A fluid head for film cameras stands on the end of a camera arm. This part lies between the two.

- The head's base is flat, 72 to 80 mm across, with a 3/8-16 thread 20 mm deep in its middle.
- The arm's end is a 10 mm deck with a 20 mm hole. On one side the deck stops in a straight edge only 27 mm from the hole's centre.
- A tie-down knob comes from below. Its screw is 30 mm long, and its shoulder, 40 mm across, must clamp on the deck.
- The head has to come back to the same centre each time.
- Head and camera weigh up to 25 kg.
- The head is panned by hand while it stands there, so its base needs support all round.

Thirty arms are built a year, each with one.

The deck ends 27 mm from the hole, but the head's base reaches 36 to 40 mm out. The seat bridges that: a disc 92 mm across gives the largest base a flat face all round, with 6 mm to spare.

The disc is 5 mm thick. With the 10 mm deck it uses half of the 30 mm screw, so 15 mm is left for the head's thread, which is 20 mm deep.

A 19.96 mm spigot under the disc drops into the deck's hole and centres it. It is 8 mm long, 2 mm short of the deck's underside, so the knob clamps on the deck and not on the spigot. The 10 mm bore has 0.5 mm of play on the 3/8 inch screw, so the head comes back to its centre within about 0.25 mm.

It is a simple round part, turned from aluminium 6061-T6, with 0.5 mm chamfers on its outer corners.

The model, in CadQuery:

```python
"""Head seat. The flat seat of the fluid head, for a 3/8-16 tie-down."""

import cadquery as cq

EDGE = 0.5
SLIP = 0.04
SEAT_THICK = 5
HEAD_SEAT_D = 92
TIE_HOLE = 20

pilot = TIE_HOLE - SLIP

spigot = cq.Workplane("XY").circle(pilot / 2).extrude(-8).faces("<Z").edges().chamfer(EDGE)

seat = (
    cq.Workplane("XY")
    .circle(HEAD_SEAT_D / 2)
    .extrude(SEAT_THICK)
    .edges("%CIRCLE")
    .chamfer(EDGE)
    .union(spigot)
    .faces(">Z")
    .workplane()
    .hole(10)
    .edges(cq.selectors.RadiusNthSelector(0))
    .chamfer(EDGE)
)

result = seat
```
